Hand lever of a three-pole 400 V knife switch; it also carries the middle pole's two knives.

- Datum: the knives' pivot. With the switch shut, x runs along the knives and y toward the operator.
- The knives, 25 mm wide, lie on both sides of a 4 mm fixed contact. Springs on M5 bolts at x 40 and 65 must press them onto that contact.
- A 12 mm rod to the other poles passes at (52, 36).
- The upper contact's front edge, x 85 to 115 at y 14, is the stop when shut.
- Opening turns the lever 65° toward the operator, through a 10 mm slot in a guard whose outer face is at y 124. The slot's end at x −96.4 is the stop when open: the grip's edge lands on it.
- A 10 mm lock bolt crosses the lever's plane at (−10, 90). It may pass only with the switch fully open.
- Up to 250 N by hand.
- Indoors in a cabinet, −45 to +40 °C.
- 300 a year.

The lever runs from live copper to a bare hand, so it is insulating throughout. Glass-epoxy sheet is stiff enough to be a flat plate, and one routed outline gives every feature.

- **Thickness 3.5 mm:** 0.5 mm less than the contact. Above 4 mm the springs would clamp the knives on the lever and not on the copper.
- **Nose:** its edge at y 14 lands on the upper contact and ends the closing stroke.
- **Grip:** 29 mm wide, reaching y 193, so about 70 mm stand outside the guard. With 250 N at its middle, 118 mm from the root, the stress is 250 × 118 / (3.5 × 29² / 6) = 60 MPa, low for this laminate.
- **Horn:** a 20 mm band at 90 mm radius, on the side away from the nose. It covers the lock bolt's path from the shut position on, and the grip's root follows it. The path clears only in about the last degree of the 65°.
- **Holes:** 5.1 mm for the bolts and 12.1 mm for the rod, which is glued in.

The part in FreeCAD (millimetres):

```python
"""Switch handle."""

import math

import FreeCAD as App
import Part
from FreeCAD import Vector

HANDLE_HORN = (90, 52, 45, 20)
CARRIER_T = 3.5
CARRIER_BOLTS = (40, 65)
CROSSBAR_AT = (52, 36)
GRIP_EDGE = (90, 194), (42, 52)  # of the handle, from the pivot: it lands on the guard when the switch is open


def polar(r, angle):
    return Vector(r * math.cos(math.radians(angle)), r * math.sin(math.radians(angle)), 0)


def plate(wire):
    """The carrier's thickness, half to each side of the XY plane."""
    solid = Part.Face(wire).extrude(Vector(0, 0, CARRIER_T))
    return solid.translated(Vector(0, 0, -CARRIER_T / 2))


def upright_edges(shape):
    return [e for e in shape.Edges if e.BoundBox.ZLength > CARRIER_T / 2]


def drill(shape, d, spots):
    holes = [Part.makeCylinder(d / 2, CARRIER_T + 2, Vector(x, y, -CARRIER_T / 2 - 1)) for x, y in spots]
    return shape.cut(holes)


def outline(points, corner):
    solid = plate(Part.makePolygon([Vector(x, y, 0) for x, y in [*points, points[0]]]))
    return solid.makeFillet(corner, upright_edges(solid))


def arc_slot(r, start, sweep_angle, width):
    middle = start + sweep_angle / 2
    end = start + sweep_angle
    inner, outer = r - width / 2, r + width / 2
    start_tip = polar(r, start) + polar(width / 2, start - 90)
    end_tip = polar(r, end) + polar(width / 2, end + 90)
    arcs = [
        Part.Arc(polar(outer, start), polar(outer, middle), polar(outer, end)),
        Part.Arc(polar(outer, end), end_tip, polar(inner, end)),
        Part.Arc(polar(inner, end), polar(inner, middle), polar(inner, start)),
        Part.Arc(polar(inner, start), start_tip, polar(outer, start)),
    ]
    return plate(Part.Wire([arc.toShape() for arc in arcs]))


grip = True

crown = [(68, 38), (118, 184), *GRIP_EDGE] if grip else [(70, 52)]
part = outline([(28, -12), (78, -12), (78, 14), (100, 14), (100, 26), *crown, (28, 52)], 4)
if grip:  # the horn lies before the key lock's bolt until the switch is fully open
    part = part.fuse(arc_slot(*HANDLE_HORN)).removeSplitter()
    corners = []
    for e in upright_edges(part):
        p = e.CenterOfMass
        if 0 < p.x < p.y and abs(math.hypot(p.x, p.y) - HANDLE_HORN[0]) < 12:
            corners.append(e)
    part = part.makeFillet(4, corners)
part = drill(part, 5.1, [(x, 0) for x in CARRIER_BOLTS])
part = drill(part, 12.1, [CROSSBAR_AT])

result = part
Part.show(result)
```
